This cross wall ties the floor of a transfer cart to its two top beams and carries a drive unit's pivot. Measure x from the cart's centreline and z from the ground.

- Floor plate: top at z 35. Side skins: inner faces at x ±337.
- Side shelves: underside z 187, inner edge x ±300.
- Beams, 40 mm square, run through at x ±225, z 230 to 270. The deck lies on them.
- Two pivot brackets stand on the outer face at x 97 to 112 and 222 to 237, z 35 to 152. Together they bring 2.0 kN down, 35 mm off the face, and 1,070 N fore and aft at z 112; in sideways travel one pulls and one pushes with 1.6 kN.
- Cables pass at x ±125, z 200, in grommets for 40 mm holes.
- Earthing strap: M5 screw at x -60, z 60.

Indoors; 120 a year.

The pivot load settles the thickness. Between floor and beams the plate spans 195 mm. The fore-and-aft force bends it with about 50 N m and the offset load with about 42. Over a strip 200 mm wide that is 110 MPa in 5 mm plate, against a yield of 235. In 3 mm it would be over 300. The opposed forces of sideways travel bend the plate locally; that is to be tested.

S235 welds to the rest of the frame, and a laser cuts the whole outline in one pass. It fills the width between the skins up to z 187. Above that it narrows to x ±299.5, half a millimetre inside the shelves, and ends at z 268, 2 mm under the deck. The beams lie in open notches 41 mm wide, so they drop in from above.

The strap's M5 thread is tapped straight into the plate.

CAD program (CadQuery, mm):

```python
"""Bulkhead, drawn lying flat: y is the height above the ground, and the outer face is at z 5."""

import cadquery as cq

WIDTH = 680
SKIRT_LOW, SKIRT_TOP, SKIRT_T = 30, 190, 3
LEDGE_W = 40
DECK_Z = 270
FLOOR_T = 5
BULKHEAD_T = 5
BULKHEAD_TOP = 268
FLOOR_TOP = SKIRT_LOW + FLOOR_T
GROMMET_X, GROMMET_Z, GROMMET_HOLE = 125, 200, 40
TUBE = 40
BEAM_X = 225
BEAM_LOW = DECK_Z - TUBE
STRAP_X = -60
STRAP_Z = 60

wide, shoulder = WIDTH / 2 - SKIRT_T, SKIRT_TOP - SKIRT_T
neck = WIDTH / 2 - LEDGE_W - 0.5

wall = (
    cq.Workplane("XY")
    .polyline([
        (-wide, FLOOR_TOP),
        (wide, FLOOR_TOP),
        (wide, shoulder),
        (neck, shoulder),
        (neck, BULKHEAD_TOP),
        (-neck, BULKHEAD_TOP),
        (-neck, shoulder),
        (-wide, shoulder),
    ])
    .close()
    .extrude(BULKHEAD_T)
    .pushPoints([(-BEAM_X, BEAM_LOW + TUBE / 2), (BEAM_X, BEAM_LOW + TUBE / 2)])
    .rect(TUBE + 1, TUBE)
    .cutBlind(BULKHEAD_T)
    .pushPoints([(-GROMMET_X, GROMMET_Z), (GROMMET_X, GROMMET_Z)])
    .circle(GROMMET_HOLE / 2)
    .cutBlind(BULKHEAD_T)
    .pushPoints([(STRAP_X, STRAP_Z)])
    .circle(5 / 2)
    .cutBlind(BULKHEAD_T)
)

result = wall
```
